- Ties together the frame of a corkscrew's handle: two steel plates, each 1.2 mm thick, on a solid steel core of 2.5 mm.
- Datum: the core's middle plane. The plates' outer faces lie 2.45 mm to either side.
- Holes in plates and core are made to suit the rivet.
- A wooden scale is glued flat over three of the rivets, and levers swing past the fourth, so neither end may stand proud.
- A spring in the core pulls across the rivet with up to about 800 N. The joint must have no play, or the spring shifts.
- Damp and wine.
- Four in each tool: 400,000 a year.

There must be no play, so the rivet has to swell and fill its holes when it is set. That needs ductile metal: 304 stainless wire, cold-headed at one end and closed at assembly. The solid core keeps the plates apart under the blow, so a plain shank without a shoulder will do.

Set, the shank is 3 mm thick. The spring's 800 N is shared by two shear planes: 800 / (2 × 7.07 mm²) = 57 MPa.

Both heads are 90° cones, 4 mm across and 0.5 mm deep, flush with the plates. They leave 0.7 mm of each plate bearing on the straight shank. The set length is 4.9 mm, the thickness of the stack.

CAD program (FreeCAD, mm):

```python
"""Frame rivet."""

import FreeCAD as App
import Part
from FreeCAD import Vector

SLOT = 2.5  # the spacer, and the backspring where it is riveted
LINER_T = 1.2
CORE = SLOT / 2 + LINER_T
SINK = 0.5  # depth of the 90 degree heads that lie flush in the liners
RIVET_D = 3.0  # as set: swollen to fill its holes

profile = [
    Vector(0, 0, -CORE),
    Vector(RIVET_D / 2 + SINK, 0, -CORE),
    Vector(RIVET_D / 2, 0, -(CORE - SINK)),
    Vector(RIVET_D / 2, 0, CORE - SINK),
    Vector(RIVET_D / 2 + SINK, 0, CORE),
    Vector(0, 0, CORE),
]

face = Part.Face(Part.makePolygon(profile + [profile[0]]))
result = face.revolve(Vector(0, 0, 0), Vector(0, 0, 1), 360)
Part.show(result)
```
